This part closes the top of a small die-cast module shell and takes 2.1 W from a chip inside. Heights are from the shell's underside, lengths from its front shoulder. The walls end at 7.45, the outside top is at 8.55, and the part may run from 0.7 to 45.4 and be 13.65 wide. At the front a lintel's underside sits at 6.62, its rear edge at 2.0.

Two bosses at 34.7, 3.7 either side of centre, top out at 2.25 and take M1.6 x 4 screws from below that stand 3.15 proud. A 1.0 mm board lies at the same 2.25, with 2.8 mm holes over the bosses. The chip is centred at 21.2, its top at 4.85, under a soft pad 7 mm square and 1.0 thick that wants 25 percent squeeze. Ahead of 16.3 stand magnetics 6.25 high, which reach 3.3 either side of centre, and a plastic insert's frame 6.2 high, whose side walls lie 4.9 to 5.7 from centre. Side windows from 3.55 to 10.15, which flare at 45 degrees above 6.1 and so run from 2.2 to 11.5 at the walls' top, are to be closed down to 6.1. A 0.15 mm spring collar wraps the shell from 5.5 to 10; its fingers reach forward to 0.85 and need room to swing inward, and its rear edge turns down by 0.2 and ends at 10.7. Yearly need: 100,000.

Plate, pedestal and bosses in one heat-conducting piece suit a zinc die casting, nickel plated and then drilled and tapped so that the threads stay clean.

Only two screw points exist, both at the rear, so two toes hook 0.5 mm under the lintel with 0.15 play for plating and for tilting the cover in. At the rear, spigots 2.5 to 2.7 in diameter pass through the board's holes and land on the bosses. The screws then clamp metal to metal, and the shoulders above stay 0.1 clear of the board. The thread is 3.7 deep for 3.15 of screw.

The pedestal ends at 5.6, which leaves 0.75 for the 1.0 pad: the 25 percent asked. Its sides taper 5 degrees for the die. Behind the tall parts, ribs 0.65 thick lap the seam inside the walls by 2.45. Skirts fill the tops of the windows, a bulkhead closes the rear over the board, and the top is recessed for the collar.

The model, in FreeCAD:

```python
"""Cover. Its toes hook under the lintel and the screws clamp its spigots to the body; the thermal pad holds the board on its ledges."""

import FreeCAD as App
import Part
from FreeCAD import Vector
from math import radians, tan

HEIGHT = 8.55
WIDTH = 13.65
SEAM = 7.45
COVER_FRONT = 0.7
BRIDGE_X = 45.4
EDGE_R = 0.12
WINDOW_X = (3.55, 10.15)
WINDOW_Z = (2.95, 6.1)
OPEN_X = 37.1
INSIDE = 11.9
THROAT = 11.6
LINTEL_X = (-0.85, 2)
LINTEL_LOW = 6.8
WALL = 0.8
DRAFT = 0.55
PLAY = 0.05
GAP = 0.1
SLOPE = tan(radians(DRAFT))
RIB_T, RIB_LOW = 0.65, 5  # the cover's ribs lap the seam from inside
TOE_Y, TOE_W, TOE_L, TOE_PLAY = 4.25, 1.1, 0.5, 0.15  # its toes hook under the lintel, plated and tilted
FRONT = -16.6
COLLAR_T, BAND_H = 0.15, 8.7  # flush at the sides, and no higher than SFF-8432 lets the shell be
COLLAR_R = 0.6  # round bends
SEAT_Y, SEAT_Z = WIDTH / 2 - COLLAR_T, BAND_H / 2 - COLLAR_T  # the shell under the band, from its middle
BAND_X = (5.5, 10)
KNEE_X = 2.5
FINGER_PITCH = 2.85
SLIM_W = 1.75
ROOT_X, FLAT_W = 6.5, 12  # the fingers above are longer
EDGE_L = 0.7
EDGE_DROP = 0.2
RELIEF, SIDE_RELIEF, BEARING = 0.42, 0.23, 0.9  # the fingers bear on the seat at their roots, and swing into pockets
TOP_FINGERS = [(n * FINGER_PITCH, SLIM_W) for n in (-1.5, -0.5, 0.5, 1.5)]  # place and width
TOP = HEIGHT / 2 + SEAT_Z
BOARD_W = 11.4
BOARD_Z = 2.25
BOARD_T = 1
BOARD_TOP = BOARD_Z + BOARD_T
SCREWS = [(34.7, 3.7), (34.7, -3.7)]
SCREW_D = 1.6
BOSS_D = 3.2
SPIGOT_HOLE, SPIGOT_LOW = 2.8, BOARD_Z  # the cover's spigots reach through the board and land on the body's bosses
TAP_DRILL = 1.25
TAP_DEPTH = 3.7
DRILL_DEPTH = 4.3
PHY_X = 21.2
PHY_H = 1.6
PAD_SIZE = 7
PAD_T = 1
PAD_SQUEEZE = 0.25
PEDESTAL_Z = BOARD_TOP + PHY_H + PAD_T - PAD_SQUEEZE
INSERT_TOP = 6.2
FRAME_END = 16.3


def prism(points, way):
    """A closed outline, extruded."""
    return Part.Face(Part.makePolygon(points + points[:1])).extrude(way)


def block(x, width, z):
    """A box between two x and two z, centred on y."""
    return Part.makeBox(x[1] - x[0], width, z[1] - z[0], Vector(x[0], -width / 2, z[0]))


def trough(x, widths, z):
    """A prism along x that has one width at its foot and another at its top."""
    foot, top = widths[0] / 2, widths[1] / 2
    outline = [(-foot, z[0]), (foot, z[0]), (top, z[1]), (-top, z[1])]
    return prism([Vector(x[0], y, h) for y, h in outline], Vector(x[1] - x[0], 0, 0))


def flared(x, z, length, width, radius, angle):
    """A block with round corners that widens from z up to the seam."""
    height = SEAM - z
    flare = height * tan(radians(angle))
    a, b = length / 2 - radius, width / 2 - radius
    up = Vector(0, 0, 1)
    along = trough((-a, a), (width, width + 2 * flare), (0, height))
    across = trough((-b, b), (length, length + 2 * flare), (0, height)).rotated(Vector(), up, 90)
    corners = [
        Part.makeCone(radius, radius + flare, height, Vector(), up, 90)
        .rotated(Vector(), up, turn)
        .translated(Vector(cx, cy, 0))
        for cx, cy, turn in ((a, b, 0), (-a, b, 90), (-a, -b, 180), (a, -b, 270))
    ]
    return along.multiFuse([across] + corners).removeSplitter().translated(Vector(x, 0, z))


def pocket(root, depth, height):
    """The room a finger swings in; y points out of the seat."""
    outline = [(COVER_FRONT - GAP, 1), (COVER_FRONT - GAP, -depth), (KNEE_X, -depth), (root - BEARING, 0),
               (root, 0), (root, 1)]
    return prism([Vector(x, y, 0) for x, y in outline], Vector(0, 0, height))


def collar_room():
    """What the collar's band and fingers take out of the cover."""
    band = (BAND_X[0] - GAP, BAND_X[1] + GAP)
    seat = block(band, 2 * SEAT_Y, (HEIGHT / 2 - SEAT_Z, TOP))
    bends = [e for e in seat.Edges if abs(e.tangentAt(e.FirstParameter).x) > 0.9]
    seat = seat.makeFillet(COLLAR_R, bends)
    room = block(band, WIDTH + 1, (-0.5, HEIGHT + 0.5)).cut(seat)
    parts = [block((BAND_X[1], BAND_X[1] + EDGE_L + 2 * GAP), FLAT_W + GAP,
                   (TOP - EDGE_DROP - PLAY, TOP + 1))]
    for y, width in TOP_FINGERS:
        finger = pocket(ROOT_X, RELIEF, width + 2 * GAP).rotated(Vector(), Vector(1, 0, 0), 90)
        parts.append(finger.translated(Vector(0, y + width / 2 + GAP, TOP)))
    # the outer pockets run out over the edges
    flank = pocket(BAND_X[0], SIDE_RELIEF, HEIGHT + 1)
    parts.append(flank.translated(Vector(0, SEAT_Y, 0)))
    parts.append(flank.mirror(Vector(), Vector(0, 1, 0)).translated(Vector(0, -SEAT_Y, 0)))
    return room.multiFuse(parts).removeSplitter()


ramp, rear, bulkhead = SEAM - WINDOW_Z[1], BRIDGE_X - GAP, OPEN_X - WALL + GAP
skirt = (WINDOW_X[0] + GAP, WINDOW_X[1] - GAP)
profile = [(COVER_FRONT, SEAM), (skirt[0] - ramp, SEAM), (skirt[0], WINDOW_Z[1]), (skirt[1], WINDOW_Z[1]),
           (skirt[1] + ramp, SEAM), (rear, SEAM), (rear, HEIGHT), (COVER_FRONT, HEIGHT)]
cover = prism([Vector(x, -WIDTH / 2, z) for x, z in profile], Vector(0, WIDTH, 0))
side_edges = [e for e in cover.Edges if abs(e.CenterOfMass.y) > 1]
cover = cover.makeFillet(EDGE_R, side_edges)
cover = cover.cut(trough((COVER_FRONT, rear), (THROAT + GAP, THROAT), (WINDOW_Z[1], SEAM)))
cover = cover.cut(collar_room())

# Ribs inside the walls, shallow over the insert's frame, and the toes
run, z = (skirt[1], bulkhead + 0.5), (RIB_LOW, SEAM)
ribs = trough(run, (INSIDE - PLAY, INSIDE + PLAY), z)
ribs = ribs.cut(trough(run, (INSIDE - 2 * RIB_T + PLAY, INSIDE - 2 * RIB_T - PLAY), z))
ribs = ribs.cut(block((run[0], FRAME_END + WALL), WIDTH, (RIB_LOW, INSERT_TOP + 2 * GAP)))
cover = cover.fuse(ribs)
toe = LINTEL_LOW - (LINTEL_X[1] - FRONT) * SLOPE - TOE_PLAY
hook = [(-TOE_L, -WALL + GAP), (WALL, -WALL + GAP), (WALL + GAP, SEAM - toe), (PLAY, SEAM - toe),
        (PLAY, 0), (-TOE_L, 0)]
for y in (-TOE_Y, TOE_Y):
    points = [Vector(LINTEL_X[1] + dx, y - TOE_W / 2, toe + dz) for dx, dz in hook]
    cover = cover.fuse(prism(points, Vector(0, TOE_W, 0)))

# Pedestal over the PHY, rear bulkhead, and screw bosses whose spigots set the board
pedestal = flared(PHY_X, PEDESTAL_Z, PAD_SIZE + 0.4, PAD_SIZE + 0.4, 0.8, 5)
rear_wall = flared(bulkhead, BOARD_TOP + 0.25, 1, BOARD_W, 0.3, 2)
cover = cover.fuse(pedestal).fuse(rear_wall)
shoulder = BOARD_TOP + GAP
for x, y in SCREWS:
    spigot = Part.makeCone(SPIGOT_HOLE / 2 - 0.15, SPIGOT_HOLE / 2 - PLAY, shoulder - SPIGOT_LOW,
                           Vector(x, y, SPIGOT_LOW))
    boss = Part.makeCone(BOSS_D / 2, BOSS_D / 2 + 0.15, SEAM - shoulder, Vector(x, y, shoulder))
    cover = cover.fuse(boss.fuse(spigot))
for diameter, depth in ((TAP_DRILL, DRILL_DEPTH), (SCREW_D, TAP_DEPTH)):
    for x, y in SCREWS:
        cover = cover.cut(Part.makeCylinder(diameter / 2, depth, Vector(x, y, SPIGOT_LOW)))

result = cover.removeSplitter()
Part.show(result)
```
